- Needed: 10 a year, for the pods at the poles of a ball-shaped robot. Each moves a ram by 25 mm; the upper ram also carries the whole hanging ball.
- Datum: the gearmotor's face, z = 0. Its shaft is 4 mm across with a flat 1.5 mm from the axis, and reaches z = 6. A pilot rim stands 0.6 mm high.
- Support: a fixed web from z = 7.5 to 10 with a 7.5 mm hole. A thrust bearing 7 x 13 x 4.5 lies on each face. The bore below the web is 13.1 mm.
- Above the upper bearing, at z = 14.5, sits a thin M6 nut, 3 mm high.
- The ram's bronze nut, M6 x 1, spans z = 18.5 to 26 when in and 43.5 to 51 when out. The ram's 9 mm bore is free up to z = 58 when in.
- Loads: 270 N for hours without power; 710 N and 0.39 N m at stall.

The screw has to take thrust both ways and hold 270 N with the motor off. An M6 x 1 thread climbs 1 mm in 16.8 mm of circumference, a slope of 0.06. Greased friction is about twice that, so the thread locks itself.

I turn it from stainless 303 bar, with a centre hole for the tailstock because it is slender. A 12.6 mm collar, 2 mm thick, bears on the lower thrust bearing and takes the hanging load. The 6.96 mm journal passes the lower bearing and the web and ends inside the upper bearing, whose top washer is held only by the thin nut.

The motor's shaft enters a broached D socket 5.3 mm deep. A 3 mm pilot hole beyond it takes the broach's chips, but it has room for only 9 mm³ and the broach cuts 26 mm³. So I broach in short steps, and clear the hole with the drill after each.

The weakest section is the 4.7 mm thread relief: 710 N / 17.3 mm² = 41 MPa, and 0.39 N m adds 19 MPa of shear. The pilot hole ends more than 4 mm below it. The screw ends at z = 51.5 with a 0.6 mm chamfer, so the ram's nut keeps practically its whole length engaged when out.

The model, in build123d:

```python
"""Pod lead screw. Z points from the motor to the ram; the gearmotor's face, z = 0 in the brief, lies at z = 168 here."""

import math
from build123d import *

CHAMFER = 0.3
RELIEF = 1.6  # width of a thread's relief groove
SCREW_BEARING = (7, 13, 4.5)
SCREW_JOURNAL = SCREW_BEARING[0] - 0.04


def turned(start, outside, inside=()):
    """Outer and inner corners (diameter, z) of a turned piece from its steps (diameter, up to z, chamfer, chamfer at its upper end)."""
    def corners(steps, way):
        points, begin = [], start
        for k, (d, end, *size) in enumerate(steps):
            for z, other, sense in ((begin, k - 1, 1), (end, k + 1, -1)):
                rise = way * (d - steps[other][0]) / 2 if 0 <= other < len(steps) else 1
                c = min(size[0 if sense > 0 else -1] if size else CHAMFER, rise) if d else 0
                points += [(d - 2 * way * c, z), (d, z + sense * c)][::sense] if c > 0 else [(d, z)]
            begin = end
        return [p for k, p in enumerate(points) if k == 0 or math.dist(p, points[k - 1]) > 1e-6]
    return corners(outside, 1), corners(inside or [(0, outside[-1][1])], -1)


GEARMOTOR_SHAFT = 4
GEARMOTOR_FLAT = 1.5
SHAFT_PLAY, SHAFT_START, SHAFT_SOCKET, CHIP_ROOM = 0.05, 1, 5.3, 1  # the D socket of a screw, which starts so far from its motor's face
COLLAR_D = 12.6
CENTRE_HOLE = 2  # for the tailstock
POD_MOTOR_FACE = 168
POD_COLLAR, POD_WEB = 171, 178  # a thrust bearing lies on each: the lower one carries the hanging ball, the upper one a push
POD_NUT, POD_SCREW_D, POD_SCREW_END = POD_WEB + SCREW_BEARING[2], 6, 219.5
POD_SCREW_START = POD_NUT - 0.3
POD_SCREW = turned(POD_MOTOR_FACE + SHAFT_START, [(COLLAR_D, POD_COLLAR), (SCREW_JOURNAL, POD_SCREW_START - RELIEF, 0.2), (POD_SCREW_D - 1.3, POD_SCREW_START), (POD_SCREW_D, POD_SCREW_END, 0.6)])


def half_section(outline):
    """The face that is revolved about Z."""
    outer, inner = outline
    return Face(Wire.make_polygon([(d / 2, 0, z) for d, z in outer + inner[::-1]]))


def facing(point, way):
    """A place whose Z points out of the metal."""
    return Plane(origin=point, z_dir=way).location


def centre_hole(z, way=1):
    """The cone that the tailstock leaves in an end."""
    return facing((0, 0, z), (0, 0, -way)) * Solid.make_cone(CENTRE_HOLE / 2, 0, CENTRE_HOLE * math.cos(math.radians(30)))


def flatted(d, *flats):
    """A circle with a flat at each of these X."""
    with BuildSketch(mode=Mode.PRIVATE) as section:
        Circle(d / 2)
        with Locations(*[(x + math.copysign(d / 2, x), 0) for x in flats]):
            Rectangle(d, d, mode=Mode.SUBTRACT)
    return section.face()


def drilled(d, start, end):
    """A hole along Z that ends in the drill's point."""
    return Pos(0, 0, start) * Solid.make_cylinder(d / 2, end - start) + Pos(0, 0, end) * Solid.make_cone(d / 2, 0, 0.3 * d)


SHAFT_SECTION = (GEARMOTOR_SHAFT + SHAFT_PLAY, GEARMOTOR_FLAT + SHAFT_PLAY)


def shaft_socket(start):
    """The broached socket for a gearmotor's D shaft, and the pilot hole that takes its chips."""
    return Solid.extrude(Pos(0, 0, start) * flatted(*SHAFT_SECTION), (0, 0, SHAFT_SOCKET)) + drilled(2 * GEARMOTOR_FLAT, start, start + SHAFT_SOCKET + CHIP_ROOM)


with BuildPart() as screw:
    revolve(half_section(POD_SCREW), Axis.Z)
    add([centre_hole(POD_SCREW_END), shaft_socket(POD_MOTOR_FACE + SHAFT_START)], mode=Mode.SUBTRACT)

result = screw.part
```
